The battery box of a solar lamp hangs under the panel's frame; this is its top, from which the battery and the circuit board hang, so that the tub can come off below. From its centre (x uphill, y across), the frame's rails have M6 nut slots at y = ±252.8, and corner caps cover them below x = -145. The tub has ten M5 screws: (±87, ±221) and (±152, 0 and ±150). Inside are a 5.6 kg battery, 200 x 250 mm, centred at (0, -55), with two straps, and a circuit board centred at (-25, 135) with holes 120 x 80 mm apart. Four cables and a vent enter by M12 fittings. The box must keep to IP65, and each kilogram here loads the lifting rope four times. 600 a year.

Weight counts fourfold and rain reaches the top, so the lid is aluminium, 5052-H32, 3.04 mm thick, laser cut and anodised. It stays flat, which gives the tub's gasket an even face and needs no tooling.

The sheet is 320 mm long and lies between the rails. Ears reach under them for four M6 screws and start at x = -141, 4 mm clear of the corner caps.

Everything else is pressed into the sheet: ten M5 clinch nuts for the tub, four M5 studs at (±115, -160 and 50) for the battery's straps, and four blind standoffs for the board. Cable fittings go through 12.2 mm holes in a row at x = 115, y = 90 to 180, beside the board, and the vent at (-115, 180). With all of this on the lid, the tub comes off while the battery, the board and the cable fittings stay in place.

The model, in CadQuery:

```python
"""Lid."""

import cadquery as cq

SHEET = 3.04
CLEAR = {3: 3.4, 4: 4.5, 5: 5.5, 6: 6.6, 8: 9, 10: 11, 12: 13.5}
CLINCH = {5: (6.4, 8.7, 2), 6: (8.7, 11, 4), 8: (10.5, 12.7, 5.5)}  # hole, body, height
SIDES = (-1, 1)
HEAD_W = 520
RAIL_W = 14.4
CAP_SIDE = 28
SLOT_Y = (HEAD_W - RAIL_W) / 2
LID_U = (13, 333)
TIE_U = (875, 1275)
LID_SCREW_U, CARRIER_SCREW_U = (60, 300), (375, 538, 572)
RAIL_SCREWS = [(u, s * SLOT_Y) for u in LID_SCREW_U + CARRIER_SCREW_U + TIE_U for s in SIDES]
TUB_L = 286
TUB_W = 424
TUB_RIM = 17
TUB_U = sum(LID_U) / 2
TUB_SCREW_U = 87
TUB_SCREWS = [(u, s * (TUB_W + TUB_RIM + 1) / 2) for u in (-TUB_SCREW_U, TUB_SCREW_U) for s in SIDES] + [
    (s * (TUB_L + TUB_RIM + 1) / 2, y) for s in SIDES for y in (-150, 0, 150)]
BATTERY = (200, 250, 60)
BATTERY_Y = -55
STRAP_W = 40
STRAP_U, STRAP_Y = BATTERY[0] / 2 + 15, [BATTERY_Y + s * (BATTERY[1] - STRAP_W) / 2 for s in SIDES]
CONTROL = (130, 90)
CONTROL_AT = (-25, 135)
CONTROL_HOLES = [(a * (CONTROL[0] / 2 - 5), b * (CONTROL[1] / 2 - 5)) for a in SIDES for b in SIDES]
GLANDS = [(115, 90 + 30 * i) for i in range(4)]
BREATHER_AT = (-115, 180)


def plate(outline, t, holes=()):
    """A flat piece from its outline and a list of (diameter, centres)."""
    p = cq.Workplane("XY").placeSketch(outline).extrude(t)
    for d, centres in holes:
        p = p.pushPoints(centres).circle(d / 2).cutThruAll()
    return p


def under_rails(u, ears_from, ears_to):
    """A sheet between the side rails, with ears that reach under them."""
    return (
        cq.Sketch()
        .push([((ears_from + ears_to) / 2, 0)])
        .rect(ears_to - ears_from, HEAD_W)
        .reset()
        .vertices()
        .fillet(4)
        .reset()
        .push([(sum(u) / 2, 0)])
        .rect(u[1] - u[0], HEAD_W - 2 * RAIL_W - 4)
        .reset()
        .clean()
    )


STRAP_STUDS = [(s * STRAP_U, y) for y in STRAP_Y for s in SIDES]
STANDOFFS = [(CONTROL_AT[0] + u, CONTROL_AT[1] + y) for u, y in CONTROL_HOLES]

half = (LID_U[1] - LID_U[0]) / 2

result = plate(under_rails((-half, half), CAP_SIDE + 4 - TUB_U, half - 8), SHEET, [
    (CLEAR[6], [(u - TUB_U, y) for u, y in RAIL_SCREWS[:4]]),
    (CLINCH[5][0], TUB_SCREWS),
    (5, STRAP_STUDS),
    (4.2, STANDOFFS),
    (12.2, GLANDS + [BREATHER_AT]),
])
```
